- One part for two places in a cart: the top edge of the back panel, and the rear edge of the cupboard floor.
- Datum: its middle. The panels are 849 mm long outside, and 15 mm square members with 45 degree ends meet it at both ends.
- Each panel is bolted to a neighbour 5 mm away, the box above or the back panel behind. The neighbour's M6 bushes are at 265 mm each way, with 12 mm collars.
- The bolts come from the panel's inner side, with 12 mm washers. A 10 mm sleeve, put in from the outer side, surrounds each bolt.
- Square 15 mm members butt on the inner side: one at the middle in the back, two at 140 mm each way in the floor.
- A thin skin is spot-welded to one adjoining face.
- Worst load: 225 N spread along the floor's edge.
- 4,000 a year, for outdoor use.

Both places share the length, the end joints and the bolt spacing, so one piece serves both and needs one drilling jig.

The floor sets the strength. Taken as a free beam between the end members' centres, 834 mm apart, the rail sees 225 x 834 / 8 = 23,500 N·mm. A 15 x 15 x 0.7 mm tube of S235 then reaches 133 MPa, and the bolts along the rail reduce this further. In the floor the holes lie in the upright walls, near the neutral axis, where they cost little strength.

At 265 mm each way the outer wall has a 10.2 mm hole to admit the sleeve. The inner wall has 7.5 mm, so the sleeve stands on it and takes the bolt's clamping force. The ends are mitred at 45 degrees with the long side outward. No hole pierces the other two faces, so either can take a skin.

CAD program (OpenSCAD, mm):

```openscad
// Back top rail.

$fn = 96;

TUBE = 15;
TUBE_R = 1;         // corner radius of stock tube
WALL = 0.7;
SKIN = 0.5;
WELD_PLAY = 0.2;    // of a hole over what is welded into it
LID_L = 900;
OVERHANG = 5;
GAP = 5;
BOX_L = LID_L - 2 * OVERHANG;
FRAME_L = BOX_L - 2 * SKIN;
PANEL_L = FRAME_L - 2 * (TUBE + GAP);
M6_CLEAR = 7.5;
SPACER_D = 10;
BACK_BOLT_Y = 265;

eps = 0.01;

// A sleeve goes in through the outer wall and stands on the inner one, under the bolt's washer.
module sleeved(places) {
    difference() {
        children();
        for (x = places) translate([x, 0, 0]) {
            rotate([90, 0, 0]) cylinder(h = TUBE, d = SPACER_D + WELD_PLAY);
            rotate([-90, 0, 0]) cylinder(h = TUBE, d = M6_CLEAR);
        }
    }
}

module rounded_rect(size, r) {
    offset(r = r) offset(delta = -r) square(size, center = true);
}

length = PANEL_L;
w = TUBE;
h = TUBE;
wall = WALL;

module tube() {
    rotate([90, 0, 90])
        linear_extrude(height = length + 2 * eps, center = true)
            difference() {
                rounded_rect([w, h], TUBE_R);
                rounded_rect([w - 2 * wall, h - 2 * wall], TUBE_R - wall);
            }
}

// 45 degree mitres, full length at y = -w / 2
module mitred() {
    linear_extrude(height = 2 * h, center = true)
        polygon([
            [-length / 2 - w / 2, -w],
            [length / 2 + w / 2, -w],
            [length / 2 - 3 * w / 2, w],
            [-length / 2 + 3 * w / 2, w],
        ]);
}

sleeved([BACK_BOLT_Y, -BACK_BOLT_Y])
    intersection() {
        tube();
        mitred();
    }
```
